Anyone who walks past a quarter-turn valve should see whether it is open or shut, from a coloured piece that turns with the switch box's shaft behind two opposite windows, each about a quarter of the way round. Heights are from the box cover's top face on the shaft's axis: the 9.95 mm shaft has two flats 6 mm apart from a shoulder at 5 mm up to its end at 16 mm, the last 4 mm coned, and the windows are in a fixed spherical mask of 26.3 mm inner radius, centred 2 mm below the face. When the cover is lifted for wiring, the piece must come off the shaft with it and go back only where it reads true; it carries no load, stays dry under a clear dome at -10 to 50 °C, and is needed 6,000 times a year.

A whole shell fills each window with one colour, from the side and from above. Two opposite quarters keep the red of the ABS for shut, and the other two are printed yellow for open, so a quarter turn changes both windows at once.

The shell's outer radius is 25.6 mm, which leaves 0.7 mm to the mask, and its rim ends 0.8 mm above the cover, so it turns without rubbing. It rests on the shaft's shoulder with no fastener, because it has to slip off as the cover rises. The hub's socket is about 10.3 by 6.3 mm and goes onto the flats in only two positions, half a turn apart. Both read the same. A chamfer at the mouth and the shaft's cone help it find its way back.

Injection moulding suits the number, and shell and socket both open downward for a simple mould. The hub's wall is 1 mm at its lower end, but the draft on both its sides thickens it to 1.3 mm where it meets the 1.5 mm shell. That is nearly nine tenths of the shell, and ABS wants about six tenths at most, so a faint sink mark may show on the coloured face above the hub. It doesn't hide the colour, so the part can be made as drawn; a shell thickened inward to 2.2 mm would keep the face clean.

The part in CadQuery (millimetres):

```python
"""Indicator. Two quarters show closed and two, printed yellow, open. It slips off the shaft's two flats, and stays in the dome when the cover is lifted.

Z runs up the shaft's axis from the underside of the switch box, so the cover's top face is at 49.
"""

import math

import cadquery as cq

COVER_TOP = 49
DOME_CENTRE = COVER_TOP - 2
INDICATOR_R = 25.6
INDICATOR_WALL = 1.5
INDICATOR_HUB_WALL = 1  # at the lower end; the draft thickens it to 1.3 at the shell
SHAFT_D = 10
INDICATOR_Z = 54
INDICATOR_FLATS = 6


def cupola(r, z=COVER_TOP):
    """The part of a sphere about the dome's centre that lies above z."""
    low = math.asin((z - DOME_CENTRE) / r)
    mid = (low + math.pi / 2) / 2
    return (
        cq.Workplane("XZ")
        .moveTo(0, z)
        .lineTo(r * math.cos(low), z)
        .threePointArc(
            (r * math.cos(mid), DOME_CENTRE + r * math.sin(mid)),
            (0, DOME_CENTRE + r),
        )
        .close()
        .revolve(360, (0, 0), (0, 1))
    )


def tapered(length, width, radius, taper):
    """A rounded rectangle drawn up from the hub's lower end."""
    outline = cq.Sketch().rect(length, width).vertices().fillet(radius)
    return (
        cq.Workplane("XY", origin=(0, 0, INDICATOR_Z))
        .placeSketch(outline)
        .extrude(INDICATOR_R, taper=taper)
    )


slot_x, slot_y = SHAFT_D + 0.3, INDICATOR_FLATS + 0.3

shell = cupola(INDICATOR_R, COVER_TOP + 0.8).cut(cupola(INDICATOR_R - INDICATOR_WALL))

hub = tapered(
    slot_x + 2 * INDICATOR_HUB_WALL,
    slot_y + 2 * INDICATOR_HUB_WALL,
    1 + INDICATOR_HUB_WALL,
    -0.6,
).cut(tapered(slot_x, slot_y, 1, 0.55))
hub = (
    hub.faces("<Z")
    .wires(cq.selectors.LengthNthSelector(0))
    .edges()
    .chamfer(INDICATOR_HUB_WALL / 2)
    .intersect(cupola(INDICATOR_R - INDICATOR_WALL / 2))
)


def at_root(edge):
    """Whether the edge is one where the hub's walls meet the shell."""
    c = edge.Center()
    return c.z > INDICATOR_Z + 15 and math.hypot(c.x, c.y) > slot_y / 2 - 0.4


result = shell.union(hub).edges().filter(at_root).fillet(INDICATOR_HUB_WALL / 2)
```
